The upright inside a turning robot column; a carriage with an arm climbs it. Datum: turning axis x = y = 0, foot z = 0, mm.
- Foot plate: M6 at (33, −69.5), (63.5, −69.5), (63, −128.5), (0, −151); 4 mm dowels at (63.7, −79), (63.7, −119).
- Head plate at z = 729: M5 over the first three.
- Guide rail 20 wide, 725 long, M5 × 16 screws every 60 from z = 34.5 to 694.5 (7 mm enter the upright): seat x = 55, facing −x, centred on y = −99.
- Side cover: M3 at x = 70.5, y −70 and −126, z = 47 to 679 every 158.
- Chain bracket: M3 at x −7 and 5, y = −146, z = 394.
- Measuring tape, 10 wide: x = 57.5, y = −129.
- Two covers of outer radius 158, 1.5 and 3 thick, meet at x = −2.25; hold their edges.
- Keep free: x 15–25, y −141.5 to −55; x 25–50.4, y −121 to −77; x 25–55, y −136 to −122.
- Load: 20 N m on the rail as the arm starts upward, about 100 N m if it catches under something; up to about 510 N down on the head plate, from the lift belt.
- 80 a year, dry laboratory.

Rail seat, cover edges and tape wall all run the full 729 mm, so one constant section can carry them. I extrude it in 6063-T6: 80 pieces use 58 m a year, and the die saves hollowing each one from bar.

A box behind the rail takes the arm's moment. Its wall under the rail is 8 mm, enough for the 7 mm of M5 thread; the outer wall is 3 mm. The rail's edge lies against a shoulder 2 mm high, which sets it straight. The rail's seat, the shoulder and both ends are milled in one set-up after sawing, so the rail stands square on the foot.

A front wing with a small hollow takes one foot screw away from the box. A 3.5 mm rear wing follows the covers' curve to a solid boss for the fourth screw and the chain bracket. There a rib with a lip, 1.5 mm over each side, holds both cover edges without screws. The finish is black anodising.

CAD program (CadQuery, mm):

```python
"""Spine. Its foot lies at z = 43 here, so every z is 43 more than its height above the foot."""

import math
import cadquery as cq

PITCH = {2: 0.4, 2.5: 0.45, 3: 0.5, 4: 0.7, 5: 0.8, 6: 1, 12: 1}


def grid(x, y, dx, dy):
    """The corners of a rectangle about (x, y); two points where one side is 0."""
    return sorted({(x + i * dx / 2, y + j * dy / 2) for i in (-1, 1) for j in (-1, 1)})


RAIL20 = dict(w=20, h=17.5, waist=14.6, pitch=60, screw=5, screw_l=16, hole=6, head=9.5, sink=8.5, top=30, gap=4.6, block=(77.5, 44), holes=(36, 32), deep=6)
DISC_TOP = 43
COLUMN_TOP = 772
BACK_R, SIDE_X, SEAM_X, SEAM_W = 158, 72, -2.25, 2
FRONT_Y = -62
COVER_T = 1.52
BLUE_T = 3
INSIDE_Y = FRONT_Y - COVER_T
BLADE_X = (15, 25)
RAIL_X, RAIL_Y, RAIL_L = BLADE_X[1] + RAIL20["top"], -99, 725
RAIL_Z = (DISC_TOP + COLUMN_TOP) / 2
SPINE_SCREWS, SPINE_DOWELS = [(33, -69.5), (63.5, -69.5), (63, -128.5), (0, -151)], [(63.7, -79), (63.7, -119)]
SPINE_BOSS_Y, SPINE_WALL_X = -146, 57.5
SIDE_SCREWS = [(y, 90 + 158 * k) for y in (-70, -126) for k in range(5)]
RAIL_SHOULDER = (2, 3)  # the rail's reference edge lies against it
CHAIN_FIXED_Z = 430
CHAIN_TAB = 14
ANCHOR_HOLES = grid(-1, CHAIN_FIXED_Z + CHAIN_TAB / 2, 12, 0)


def on_z(z):
    return cq.Workplane("XY", origin=(0, 0, z))


def on_x(x):
    return cq.Workplane("YZ", origin=(x, 0, 0))


def on_y(y):
    return cq.Workplane("XZ", origin=(0, y, 0))


def bore(plane, points, d, depth):
    """Drills along the plane's normal, or against it where depth is negative."""
    return plane.pushPoints(points).circle(d / 2).extrude(depth)


def tapped(plane, points, d, depth):
    """A blind thread, with the tap drill's run-out under it."""
    run_out = math.copysign(2 * PITCH[d], depth)
    return bore(plane, points, d, depth).union(bore(plane, points, d - PITCH[d], depth + run_out))


def span(middle, length):
    return middle - length / 2, middle + length / 2


def oblong(x, y, radius):
    """A channel with rounded corners, over the whole height."""
    return (
        cq.Workplane("XY", origin=(sum(x) / 2, sum(y) / 2, DISC_TOP))
        .rect(x[1] - x[0], y[1] - y[0])
        .extrude(COLUMN_TOP - DISC_TOP)
        .edges("|Z")
        .fillet(radius)
    )


def on_arc(x, radius):
    return x, -math.sqrt(radius ** 2 - x ** 2)


def rail_holes(rail, length):
    count = int((length - 2 * rail["head"]) // rail["pitch"]) + 1
    return [rail["pitch"] * (k - (count - 1) / 2) for k in range(count)]


RAIL_SCREWS = [(RAIL_Y, RAIL_Z + s) for s in rail_holes(RAIL20, RAIL_L)]
SPINE_X, SPINE_FRONT = SIDE_X - COVER_T, INSIDE_Y


def spine_section():
    """A box for the rail, a front wing, and a rear wing whose lipped rib takes the edges of both curved covers."""
    seam, seat, wing = span(SEAM_X, SEAM_W), (RAIL_Y - RAIL20["w"] / 2, RAIL_Y + RAIL20["w"] / 2 + 2), (BACK_R - 8, BACK_R - 4.5)
    lip, behind = RAIL_X - RAIL_SHOULDER[0], seat[0] - RAIL_SHOULDER[1]
    front = [
        on_arc(SPINE_WALL_X, wing[0]), (SPINE_WALL_X, behind), (lip, behind), (lip, seat[0]),
        (RAIL_X, seat[0]), (RAIL_X, seat[1]), (SPINE_WALL_X, seat[1]), (SPINE_WALL_X, -75.5),
        (BLADE_X[1] + 1.5, -75.5), (BLADE_X[1] + 1.5, SPINE_FRONT), (SPINE_X - 3, SPINE_FRONT),
        (SPINE_X, SPINE_FRONT - 3), on_arc(SPINE_X, wing[1]),
    ]
    rib = [
        on_arc(8, wing[1]), on_arc(8, BACK_R - COVER_T - 0.05), (seam[1], COVER_T + 0.05 - BACK_R),
        (seam[1], -BACK_R - 0.15), (seam[1] + 1.5, -BACK_R - 0.15), (seam[1] + 1.5, -BACK_R - 1.2),
        (seam[0] - 1.5, -BACK_R - 1.2), (seam[0] - 1.5, -BACK_R - 0.15), (seam[0], -BACK_R - 0.15),
        on_arc(seam[0], BACK_R - BLUE_T - 0.15), on_arc(-12, BACK_R - BLUE_T - 0.15),
        (-12, SPINE_BOSS_Y), (10, SPINE_BOSS_Y), on_arc(12, wing[0]),
    ]
    return (
        on_z(DISC_TOP)
        .polyline(front)
        .threePointArc(on_arc((SPINE_X + 8) / 2, wing[1]), rib[0])
        .polyline(rib)
        .threePointArc(on_arc((12 + SPINE_WALL_X) / 2, wing[0]), front[0])
        .close()
    )


drill_point = cq.Solid.makeCone(1.9, 0, 1.15)

spine = (
    spine_section()
    .extrude(COLUMN_TOP - DISC_TOP)
    .cut(oblong((39.5, 57), (-72.5, -66.5), 2))
    .cut(oblong((63, SPINE_X - 3), (-114, -84), 2))
    .cut(bore(on_x(RAIL_X), RAIL_SCREWS, 5, 9))
    .cut(tapped(on_z(DISC_TOP), SPINE_SCREWS, 6, 16))
    .cut(bore(on_z(DISC_TOP), SPINE_DOWELS, 4.02, 10))
    .cut(on_z(DISC_TOP + 10).pushPoints(SPINE_DOWELS).eachpoint(lambda loc: drill_point.moved(loc), True))  # the drill's point
    .cut(tapped(on_z(COLUMN_TOP), SPINE_SCREWS[:3], 5, -14))
    .cut(tapped(on_x(SPINE_X), SIDE_SCREWS, 3, -8))
    .cut(tapped(on_y(SPINE_BOSS_Y), ANCHOR_HOLES, 3, 5))
)

result = spine
```
